This is the pressure tube of a flat air cylinder, 135 mm long, for 6 bar. Lengths run from its rear end, heights from the rod axis.

- Piston: oval, 48.2 wide × 71.2 high, for a bore of 49 × 72 mm, fitted from the rear. Its rear face travels from 18.5 to 105.3 mm. A rubber seal lies 2 to 6.5 mm ahead of that face and a guide band 8 to 12 mm.
- End pieces: oval plugs reaching 8 mm into each end, each drilled for four M6 screws on 35 × 70 mm.
- Air: G1/4 ports in the top face, 50 mm up, 17 mm either side of the middle, at 22 and 113 mm.
- A sensor housing's tail, 13.8 mm wide, keys 1 mm into the top face from 107.6 mm on; its M5 screw stands at 114.5 mm.
- Width under 56 mm: when the clamp opens fully, its two arms, 56 mm apart, swing back past the sides of the tube's front end. 3,000 a year.

A constant oval section at 3,000 a year suits an extrusion in 6063-T6. The bore is broached to size and hard anodised against wear.

The body is 54 × 100 mm. That leaves 2.5 mm beside the bore; taken as a strip built in at its ends, the 23 mm flat sees about 25 MPa in bending at 6 bar. The 13 mm of metal above the bore grows to over 16 mm at the ports, which are 14.5 mm deep. A shallow groove along the top locates the sensor's tail, and a channel runs along the underside.

The ports stand over the screw lines, so the M6 holes end at 13.2 mm, about 2 mm short of them. From each port a 4 mm duct slants 26° towards the nearer end. It opens 15 mm from that end, past the plug and clear of the seal's travel. The seal crosses the rear ducts once, when the piston goes in, so their mouths are sunk in 0.8 mm dimples.

The model, in build123d:

```python
"""Cylinder body, drawn with z along the rod from the rear end and y up from the rod axis."""

from math import asin, cos, radians, sin, tan
from build123d import *

BODY_W, BODY_H, BODY_L = 54, 100, 135
LEAD = 0.5  # mouth chamfer of a hole unless told otherwise; the tapped holes take 0.3
G14 = 13.157  # ISO 228 G1/4
TAP_DRILL = {3: 2.5, 4: 3.3, 5: 4.2, 6: 5, 8: 6.8, 10: 8.5, G14: 11.8}
BORE_W, BORE_H, BORE_LEAD = 49, 72, 0.8  # an oval with 97% of the area of a 63 bore
BODY_R = 0.8
GROOVE_W, GROOVE_FLOOR, GROOVE_DEPTH = 15, 14, 1
CHANNEL_W, CHANNEL_FLOOR, CHANNEL_DEPTH = 24, 14, 8  # channel along the underside
PORT_X, PORT_END, PORT_THREAD, PORT_DEPTH = 17, 22, 12, 14.5  # G1/4 ports to ISO 1179
PORTS = [(x, y) for x in (-PORT_X, PORT_X) for y in (PORT_END, BODY_L - PORT_END)]
DUCT_D, DUCT_TILT, DUCT_START, DUCT_L = 4, 26, 7, 21  # slanted from each port into the end of the bore
DIMPLE_D, DIMPLE_DEPTH = 16, 0.8  # sinks the edges of the rear ducts, which the piston seal passes when it is fitted
BOLT_X, BOLT_Z = 35, 70
BOLTS = [(sx * BOLT_X / 2, sz * BOLT_Z / 2) for sx, sz in ((-1, 1), (1, 1), (1, -1), (-1, -1))]
BOLT_THREAD, BOLT_DEPTH = 11.6, 13.2
TAIL_SCREW_Y, TAIL_THREAD, TAIL_DEPTH = 114.5, 7.8, 9.1


def outline(corners):
    """A sketch through the corners (x, y, radius), anticlockwise."""
    with BuildSketch() as shape:
        Polygon(*[c[:2] for c in corners], align=None)
        for x, y, radius in corners:
            if radius:
                fillet(shape.vertices().sort_by_distance((x, y, 0))[0], radius)
    return shape.sketch


def oval(inset=0):
    """The section of the bore, made smaller all round."""
    with BuildSketch() as shape:
        SlotOverall(BORE_H - 2 * inset, BORE_W - 2 * inset, rotation=90)
    return shape.sketch


def turned(*profile):
    """A solid of revolution about z through (diameter, z)."""
    with BuildPart() as solid:
        with BuildSketch(Plane.XZ):
            Polygon(*[(d / 2, z) for d, z in profile], align=None)
        revolve(axis=Axis.Z)
    return solid.part


def hole(*steps, lead=LEAD):
    """The room of a stepped hole (diameter, depth) below z = 0, with a chamfered mouth."""
    mouth = steps[0][0] + 2 * lead
    profile, top = [(0, 0), (mouth, 0)] if lead else [(0, 0)], lead
    for diameter, depth in steps:
        profile += [(diameter, -top), (diameter, -depth)]
        top = depth
    return turned(*profile, (0, -top))


def tapped(size, thread, depth):
    return hole((size, thread), (TAP_DRILL[size], depth), lead=0.3)


def facing(point, normal):
    return Plane(origin=point, z_dir=normal).location


BODY_SECTION = [
    (-BODY_W / 2, -BODY_H / 2, BODY_R), (-CHANNEL_W / 2, -BODY_H / 2, 1), (-CHANNEL_FLOOR / 2, CHANNEL_DEPTH - BODY_H / 2, 3),
    (CHANNEL_FLOOR / 2, CHANNEL_DEPTH - BODY_H / 2, 3), (CHANNEL_W / 2, -BODY_H / 2, 1), (BODY_W / 2, -BODY_H / 2, BODY_R),
    (BODY_W / 2, BODY_H / 2, BODY_R), (GROOVE_W / 2, BODY_H / 2, 0.4), (GROOVE_FLOOR / 2, BODY_H / 2 - GROOVE_DEPTH, 0.4),
    (-GROOVE_FLOOR / 2, BODY_H / 2 - GROOVE_DEPTH, 0.4), (-GROOVE_W / 2, BODY_H / 2, 0.4), (-BODY_W / 2, BODY_H / 2, BODY_R)]
DUCTS = [((x, BODY_H / 2 - DUCT_START, z), (0, -cos(radians(DUCT_TILT)), sin(radians(DUCT_TILT)) * (1 if z > BODY_L / 2 else -1))) for x, z in PORTS]
BORE_FLAT, MOUTH_ANGLE = (BORE_H - BORE_W) / 2, asin(2 * PORT_X / BORE_W)
MOUTH_AT = PORT_END - (BODY_H / 2 - DUCT_START - BORE_FLAT - BORE_W / 2 * cos(MOUTH_ANGLE)) * tan(radians(DUCT_TILT))
DIMPLE_R = (BORE_W - DIMPLE_D) / 2 + DIMPLE_DEPTH
DIMPLES = [(s * DIMPLE_R * sin(MOUTH_ANGLE), BORE_FLAT + DIMPLE_R * cos(MOUTH_ANGLE), MOUTH_AT) for s in (-1, 1)]

with BuildPart() as body:
    extrude(outline(BODY_SECTION), BODY_L)
    extrude(oval(), BODY_L, mode=Mode.SUBTRACT)
    chamfer([e for f in body.faces().filter_by(Plane.XY) for e in f.inner_wires()[0].edges()], BORE_LEAD)
    with Locations(*[facing((x, y, z), (0, 0, out)) for x, y in BOLTS for z, out in ((0, -1), (BODY_L, 1))]):
        add(tapped(6, BOLT_THREAD, BOLT_DEPTH), mode=Mode.SUBTRACT)
    with Locations(*[facing((x, BODY_H / 2, z), (0, 1, 0)) for x, z in PORTS]):
        add(tapped(G14, PORT_THREAD, PORT_DEPTH), mode=Mode.SUBTRACT)
    with Locations(*[facing(start, way) for start, way in DUCTS]):
        Cylinder(DUCT_D / 2, DUCT_L, align=(Align.CENTER, Align.CENTER, Align.MIN), mode=Mode.SUBTRACT)
    with Locations(*DIMPLES):
        Sphere(DIMPLE_D / 2, mode=Mode.SUBTRACT)
    with Locations(facing((0, BODY_H / 2 - GROOVE_DEPTH, TAIL_SCREW_Y), (0, 1, 0))):
        add(tapped(5, TAIL_THREAD, TAIL_DEPTH), mode=Mode.SUBTRACT)

result = body.part
```
